When a drone's folding arm is open, two half cones meet on the flanges of its hinge and form one stub: 18 mm across at the flange face, 6 mm high, tapering at 8° a side, with a recess 10 mm across and 2.7 mm deep in its top. Design the piece that wedges the halves together, 400 a year. An M5 screw on the stub's axis pulls it on with 1.4 kN through a 9 mm thrust washer, and a nut 8 mm across flats and 2.5 mm thick on the same screw pulls it off from inside. At full thrust the joint bends with 20.5 N m and must not open. The hinge's pin lies 48 mm behind the flange face, and the screw is threaded into the fixed half. The piece has to catch an arm that stands 2° open, take up wear over years of hire, and live in rain and dust. It must stay within the flange's height of 36 mm.

Everything about this piece is round, so it is turned: cone and bore in one chucking, which keeps them in line, and the back in a second. 7075 gives the cone's wall strength, and it is anodised.

The inside cone matches the stub's 8°. The tangent of that is 0.14, just under a dry friction of 0.15, so the arm's load can't drive a dry cup off; if rain lowers the friction, the screw has to hold it. I estimate that the joint stays shut up to 34 N m at that friction and 22 at 0.3, still to be tested.

The cup first seats 1.5 mm off the flange. As the cones wear it can draw on by that much, which takes up 0.2 mm of radius. A 1.8 mm lead-in opens the mouth to 20.7 mm and gathers the halves of an arm left open by the 2° asked: the free half's top edge then stands 10.03 mm from the screw's axis and the mouth's edge 10.34. A lead-in of 1.3 mm would put the mouth's edge at 9.91 and catch only up to 1.86°.

Outside it is 30 mm across and 8.5 mm high. The 2.5 mm floor carries washer and nut, with a 5.2 mm bore for the screw.

The model, in build123d:

```python
"""Lock cup. Its inside cone wedges the two halves of the hinge together. It stands still while the screw turns on a thrust washer and draws it on with 1.4 kN.
With a friction of 0.15 to 0.3 on the cone, the hinge should stay shut up to 34 to 22 N m, still to be tested; full thrust asks 20.5.
Dry, the arm's load can't drive the cup off so slim a cone; if rain lowers the friction below 0.14, the screw has to hold it.
z = 0 is the cup's mouth, which first seats 1.5 mm off the flange face; z runs away from the flange."""

import math
from build123d import *

LEAD_IN = 0.5
CONE_R = 9
CONE_ANGLE = 8
CUP_D, CUP_GAP, CUP_H, CUP_DEPTH, CUP_EDGE = 30, 1.5, 8.5, 6, 1.5  # it can draw on by its gap, which takes up 0.2 of radius
CUP_LEAD, CUP_BORE = 1.8, 5.2  # its mouth gathers an arm that stands 2 degrees open; a lead-in of 1.3 would catch only 1.86
UP = (Align.CENTER, Align.CENTER, Align.MIN)


def tan(angle):
    return math.tan(math.radians(angle))


def rod(at, way, d, length, mode=Mode.ADD):
    with Locations(Plane(at, z_dir=way)):
        Cylinder(d / 2, length, align=UP, mode=mode)


def bore(at, way, d, depth, lead_in=0):
    rod(at, way, d, depth, Mode.SUBTRACT)
    if lead_in:
        with Locations(Plane(at, z_dir=way)):
            Cone(d / 2 + lead_in, d / 2, lead_in, align=UP, mode=Mode.SUBTRACT)


def outline(points):
    """A sketch through the points, whichever way round they run."""
    turning = sum(a[0] * b[1] - b[0] * a[1] for a, b in zip(points, [*points[1:], points[0]]))
    with BuildSketch() as sketch:
        Polygon(*(points if turning > 0 else points[::-1]), align=None)
    return sketch.sketch


def turned(points, mode=Mode.ADD, plane=Plane.XY):
    """Revolves a profile of (radius, z) about the plane's z."""
    revolve(plane.location * (Plane.XZ * outline(points)), Axis(plane.origin, plane.z_dir), mode=mode)


CUP_THROAT, CUP_FLOOR = (CONE_R - (CUP_GAP + depth) * tan(CONE_ANGLE) for depth in (CUP_LEAD, CUP_DEPTH))
CUP_CONE = [(CUP_THROAT + CUP_LEAD, 0), (CUP_THROAT, CUP_LEAD), (CUP_FLOOR, CUP_DEPTH)]

r = CUP_D / 2
with BuildPart() as cup:
    turned([*CUP_CONE[::-1], (r - LEAD_IN, 0), (r, LEAD_IN), (r, CUP_H - CUP_EDGE), (r - CUP_EDGE, CUP_H), (0, CUP_H), (0, CUP_DEPTH)])
    bore((0, 0, 0), (0, 0, 1), CUP_BORE, CUP_H)

result = cup.part
```
